- Conveyor wheel that carries one side of a reticle pod and passes the drive on by round belts. No shaft may cross the lane here.
- Datum: the tread's inner face, with distances outward to the rail, whose face is at 26 mm.
- The pod's underside runs 15 mm above the axis and can reach out to 21 mm.
- One or two 3 mm belts run on it, at 13 and 21 mm, their centre line 11 mm from the axis.
- It turns on a track roller, 13 mm in diameter and 9 mm wide, lying from 12.5 to 21.5 mm. The roller's stud goes out to the rail, with a 10 mm collar and an 8 mm spacer. A 3 mm hexagon key tightens it from the inner side.
- On the lift, a fork plate passes 14 mm inside the datum.
- Load: 10 N from the pod, 0.4 N·m from the belts.
- The pod may touch only static-dissipative material. Clean room.
- 800 a year, with no money for moulds.

Without a mould the wheel has to be a turned part, so every feature is round about one axis. Static-dissipative PP may touch the pod and drains its charge into the steel roller.

The tread is 30 mm in diameter and 10 mm wide. Beyond it the hub drops to 24 mm. The belts' backs then run at a radius of 12.5 mm, 2.5 mm below the pod. The grooves are 3.1 mm wide with round floors, and about 3 mm of plastic is left between them and the roller.

The roller goes in from the inner side. A cone guides it over a barb 12.4 mm across into a seat of 12.92 mm. PP creeps, so the press fit may slacken; the barb still keeps the roller in. On the other side it meets a 3 mm thick lip. The lip's 11 mm hole clears the stud's collar, and the open cone lets the key in.

The hub ends at 24.5 mm, 1.5 mm short of the rail.

CAD program (OpenSCAD, mm):

```openscad
// Stub wheel.

$fn = 96;

WHEEL_D = 30;
TREAD_W = 10;
SHEAVE_D = 24;
CORD_R = 11;
CORD_D = 3;
GROOVE_W = 3.1;
GROOVES = [13, 21];
WHEEL_L = 24.5;
STUB_BORE = 11;
STUB_RING_D = 13;
STUB_RING_W = 9;
STUB_SEAT = (GROOVES[0] + GROOVES[1] - STUB_RING_W) / 2;  // the roller lies under both grooves
STUB_BARB = 0.3;
STUB_BARB_L = 0.8;
PRESS_IN_PLASTIC = 0.08;

seat = STUB_RING_D - PRESS_IN_PLASTIC;
floor_z = STUB_SEAT + STUB_RING_W;
barb = STUB_RING_D - 2 * STUB_BARB;

// A body of revolution about z, from (diameter, z) corners.
module turned(profile) {
    rotate_extrude()
        polygon([for (p = profile) [p[0] / 2, p[1]]]);
}

module belt_grooves() {
    rotate_extrude()
        for (z = GROOVES)
            hull()
                for (r = [CORD_R, CORD_R + CORD_D])
                    translate([r, z])
                        circle(d = GROOVE_W);
}

wheel_tread = [
    [WHEEL_D - 2, 0],
    [WHEEL_D, 1],
    [WHEEL_D, TREAD_W - 0.5],
    [WHEEL_D - 1, TREAD_W],
    [SHEAVE_D, TREAD_W],
    [SHEAVE_D, WHEEL_L - 0.5],
    [SHEAVE_D - 1, WHEEL_L]
];

// It narrows to a barb, behind which the bearing snaps.
stub_mouth = [
    [barb, STUB_SEAT],
    [barb, STUB_SEAT - STUB_BARB_L],
    [STUB_RING_D + 4, 0]
];

difference() {
    turned(concat(
        [[seat, floor_z], [seat, STUB_SEAT]],
        stub_mouth,
        wheel_tread,
        [[STUB_BORE, WHEEL_L], [STUB_BORE, floor_z]]
    ));
    belt_grooves();
}
```
